Between squeezes of a ratchet tube bender, a pawl must hold the toothed bar against up to 2.3 kN of springback, and let go when the hand lever is pulled outward. From its 5 mm pivot pin, with y rearward and z up, the bar's underside lies at z = 10, and the tooth gap to be filled has its root at (−20.3, 11.8), 1.8 mm deep, with a steep face 10° off square at the front and a 40° ramp behind. A spring of 11 mm outside diameter presses down at (13.8, −8.5) with about 100 N; the lever's lug, 2.5 mm in radius, rests at (−22.7, −4.0) and moves down to release; the frame leaves 17 mm of width, and 20,000 pieces a year work in grease and dust.

All the contacts lie in one side view, so the pawl is a single outline, pressed along its pin from sintered steel and hardened. It is 16.5 mm wide, with 0.5 mm of play in the frame.

- **Nose:** its front face follows the tooth's 10°. That force passes about 7 mm above the pin, so the load turns the nose further into the gap. The back slopes at 45°, steeper than the 40° ramp, and the tip has a 0.3 mm radius.
- **Hub:** 10 mm across a 5.1 mm hole, which leaves 2.45 mm of wall for pressing.
- **Toe:** about 3 mm thick under the lug and sloped at 18°. It lies ahead of the pin, as the nose does, so pressing it down draws the nose out of the bar.
- **Heel:** a 3 mm floor with a lip at each end cradles the spring, which would otherwise be free to slide off as the pawl swings.

The model, in OpenSCAD:

```openscad
// Holding pawl.

$fn = 96;

BAR = 9.525;  // 3/8 inch square, which every former's socket takes
BAR_Y = 135.5;
PITCH = 3;
TOOTH_H = 1.8;
FIRST_ROOT = 44.2;
TOOTH_LEAN = 10;   // driving face
TOOTH_SLOPE = 40;  // ramp
LEVER_AT = [216, -23];
PAWL_AT = [248, -19.5];
LUG_AT = [9.3, -0.5];
LUG_R = 2.5;
PIVOT_HOLE = 5.1;
PAWL_W = 16.5;
PAWL_HUB = 5;
NOSE_R = 0.3;
CORNER_R = 1.5;
THROAT_Y = -17;
TEETH_AHEAD = 16;
PAWL_TIP = [BAR_Y + FIRST_ROOT + TEETH_AHEAD * PITCH - PAWL_AT[0], TOOTH_H - BAR - PAWL_AT[1]];
TOE_Y = -23.3;
TOE_UNDER = -9.8;
TOE_SLOPE = 18;
HEEL_TOP = -8.5;
HEEL_UNDER = -11.5;
HEEL_LIP = 1.5;
SPRING_ARM = 13.8;
HOLDING_SPRING_OUTER = 11;

// A point (y, z) turned about the x axis.
function turned(point, angle) = [
    point[0] * cos(angle) - point[1] * sin(angle),
    point[0] * sin(angle) + point[1] * cos(angle)
];

function unit(v) = v / norm(v);

// The arc of radius r that rounds corner p between its neighbours a and b.
function corner_arc(a, p, b, r) =
    let (
        u = unit(a - p),
        v = unit(b - p),
        half = acos(u * v) / 2,
        centre = p + unit(u + v) * r / sin(half),
        side = sign(cross(p - a, b - p)),
        start = atan2(-u[1], -u[0]) - 90 * side,
        sweep = 180 - 2 * half,
        steps = ceil(sweep * $fn / 360)
    )
    [for (i = [0 : steps])
        let (angle = start + side * sweep * i / steps)
        centre + r * [cos(angle), sin(angle)]];

// An outline of [y, z, radius] corners; radius 0 stays sharp.
function rounded(corners) =
    let (n = len(corners), points = [for (c = corners) [c[0], c[1]]])
    [for (i = [0 : n - 1])
        each corners[i][2] > 0
            ? corner_arc(points[(i + n - 1) % n], points[i], points[(i + 1) % n], corners[i][2])
            : [points[i]]];

y = PAWL_TIP[0];
z = PAWL_TIP[1];
lug = LEVER_AT + LUG_AT + turned([0, -LUG_R], TOE_SLOPE) - PAWL_AT;  // where the lever's lug bears
front = SPRING_ARM - (HOLDING_SPRING_OUTER / 2 + 0.3);
rear = SPRING_ARM + (HOLDING_SPRING_OUTER / 2 + 0.3);

function toe_top(at) = lug[1] + (at - lug[0]) * tan(TOE_SLOPE);

nose = [
    [y + 2.4, z - 2.4 * tan(TOOTH_SLOPE + 5), CORNER_R],
    [y, z, NOSE_R],
    [y - 3 * tan(TOOTH_LEAN), z - 3, CORNER_R],
    [THROAT_Y, 3, CORNER_R]
];
toe = [
    [THROAT_Y, toe_top(THROAT_Y), CORNER_R],
    [TOE_Y, toe_top(TOE_Y), NOSE_R],
    [TOE_Y, TOE_UNDER, NOSE_R],
    [THROAT_Y + 3, TOE_UNDER, 0]
];
heel = [
    [front, HEEL_UNDER, 0],
    [rear + HEEL_LIP, HEEL_UNDER, CORNER_R],
    [rear + HEEL_LIP, HEEL_TOP + HEEL_LIP, NOSE_R],
    [rear, HEEL_TOP + HEEL_LIP, NOSE_R],
    [rear, HEEL_TOP, NOSE_R],
    [front, HEEL_TOP, NOSE_R],
    [front, HEEL_TOP + 2 * HEEL_LIP, 0]
];
outline = [
    each nose,
    each toe,
    [-PAWL_HUB, -PAWL_HUB, 0],
    [0, -PAWL_HUB - 0.5, 0],
    each heel,
    [PAWL_HUB - 1, 0, 0],
    [0, PAWL_HUB - 0.5, 0]
];

module pawl() {
    rotate([90, 0, 90])
        linear_extrude(height = PAWL_W, center = true)
            difference() {
                union() {
                    polygon(rounded(outline));
                    circle(r = PAWL_HUB);
                }
                circle(d = PIVOT_HOLE);
            }
}

pawl();
```
